The shaft of a servo motor takes torque from the rotor core to a belt pulley. Stations are in mm from the mounting face, plus towards the pulley.

- Output end: DIN 748, 38 k6, from 0 to +80, M12 centre thread.
- Seal for a 40 mm shaft: −3.5 to −10.5. It is pushed on over the output end.
- Front bearing, bore 45: −18 to −37, fixed both ways; a 45 × 1.75 circlip holds its front.
- Rotor core, bore 50: −85 to −245, shrunk on, with a 5 mm disc of the same bore pressed on at each end.
- Rear bearing, bore 35: −298 to −315.
- Encoder: 12 mm hollow shaft from −328 to −348, held by an M5 screw.
- Peak 140 Nm, with 2.9 kN of belt pull at +59.5 and 500 N of thrust; 2,000 rpm.
- 3,000 a year.

Every piece has to slide on from one end, so the diameters fall away both ways from a 58 mm collar at −72 to −80. The front disc seats on the collar, and the rotor core follows it. Shoulders of 54 and 44 mm stop the two bearings.

The worst plain section is the 38 mm step at the mounting face. There 2.9 kN × 59.5 mm gives 32 MPa in bending and 140 Nm gives 13 MPa in shear, about 39 MPa combined. The circlip groove sees 30 MPa in bending, so C45 is ample, notch included.

It is turned between centres, and the bearing seats are ground to k5. The core seat is 50.07 mm, for a shrink fit. The seal's track is hardened against lip wear. It is 5 mm smaller across than the bearing seat, so the bearing passes over without touching it. A 2.5 mm cone from 38 to 40 mm opens the lips as the seal goes on.

The model, in FreeCAD:

```python
"""Shaft."""

from math import radians, tan

import FreeCAD as App
import Part
from FreeCAD import Vector

PITCH = {3: 0.5, 4: 0.7, 5: 0.8, 6: 1, 8: 1.25, 12: 1.75}
TAP_DRILL = {3: 2.5, 4: 3.3, 5: 4.2, 6: 5, 8: 6.8, 12: 10.2}
FRONT_BEARING, FRONT_BEARING_AT = (45, 85, 19), -37  # 6209, fixed
REAR_BEARING, REAR_BEARING_AT = (35, 72, 17), -315  # 6207, floating
SEAL, SEAL_CONE_L = (40, 55, 7), 2.5  # DIN 3760 AS, and the cone that opens its lips
CLIP_GROOVE_D = 42.5
CLIP_GROOVE_W = 1.85
CORE_AT, CORE_L = -245, 160
ROTOR_BORE = 50
ROTOR_FIT = 0.07
DISC_T = 5
END_D, END_L, K_FIT, CENTRE_TAP, CENTRE_D = 38, 80, 0.01, 28, 18
NECK_D, COLLAR_D, COLLAR_L, TAIL_D = 54, 58, 8, 44
STOP_D, STUB_D, STUB_AT, STUB_L, STUB_TAP = 20, 12, -328, 20, 15


def section(points):
    """Half the section of a round piece, as (radius, z)."""
    corners = [Vector(r, 0, z) for r, z in points]
    return Part.Face(Part.makePolygon(corners + corners[:1]))


def drilled(d, depth, at, inward):
    return Part.makeCylinder(d / 2, depth, at, inward)


def tapped(size, depth, at, inward):
    return [drilled(size, depth, at, inward),
            drilled(TAP_DRILL[size], depth + 2.5 * PITCH[size], at, inward)]


SEAT_AT = FRONT_BEARING_AT + FRONT_BEARING[2]
RELIEF_AT = -13
SHAFT_BACK_AT, COLLAR_AT = STUB_AT - STUB_L, CORE_AT + CORE_L + DISC_T
SHAFT_STEPS = [(END_D + K_FIT, 0), (SEAL[0], RELIEF_AT), (FRONT_BEARING[0] + K_FIT, FRONT_BEARING_AT), (NECK_D, COLLAR_AT + COLLAR_L), (COLLAR_D, COLLAR_AT),
               (ROTOR_BORE + ROTOR_FIT, CORE_AT - DISC_T - 1), (TAIL_D, REAR_BEARING_AT + REAR_BEARING[2]), (REAR_BEARING[0] + K_FIT, REAR_BEARING_AT - 1.5),
               (STOP_D, STUB_AT), (STUB_D - 0.02, SHAFT_BACK_AT)]
SHAFT_CHAMFER, STUB_CENTRE_D = 1, 7


def shaft_profile(steps=SHAFT_STEPS):
    """(radius, station) from end to end, with a chamfer on each outer corner and a cone up to the seal's track."""
    points, c = [], SHAFT_CHAMFER
    for (before, start), (d, end), (after, _) in zip([(0, END_L), *steps], steps, [*steps[1:], (0, 0)]):
        if start == 0:
            points += [(d / 2, -SEAL_CONE_L)]
        else:
            points += [(d / 2 - c, start), (d / 2, start - c)] if before < d else [(d / 2, start)]
        points += [(d / 2, end + c), (d / 2 - c, end)] if after < d else [(d / 2, end)]
    return points


def tube(bore, outside, length):
    return Part.makeCylinder(outside / 2, length).cut(Part.makeCylinder(bore / 2, length))


shaft = section([(0, END_L), *shaft_profile(), (0, SHAFT_BACK_AT)]).revolve(Vector(0, 0, 0), Vector(0, 0, 1), 360)
shaft = shaft.cut(tube(CLIP_GROOVE_D, NECK_D, CLIP_GROOVE_W).translated(Vector(0, 0, SEAT_AT)))
for z, inward, size, depth, mouth in ((END_L, Vector(0, 0, -1), 12, CENTRE_TAP, CENTRE_D),
                                      (SHAFT_BACK_AT, Vector(0, 0, 1), 5, STUB_TAP, STUB_CENTRE_D)):
    at = Vector(0, 0, z)
    for tool in tapped(size, depth, at, inward):
        shaft = shaft.cut(tool)
    shaft = shaft.cut(Part.makeCone(mouth / 2, 0, mouth / 2 / tan(radians(30)), at, inward))

result = shaft
Part.show(result)
```
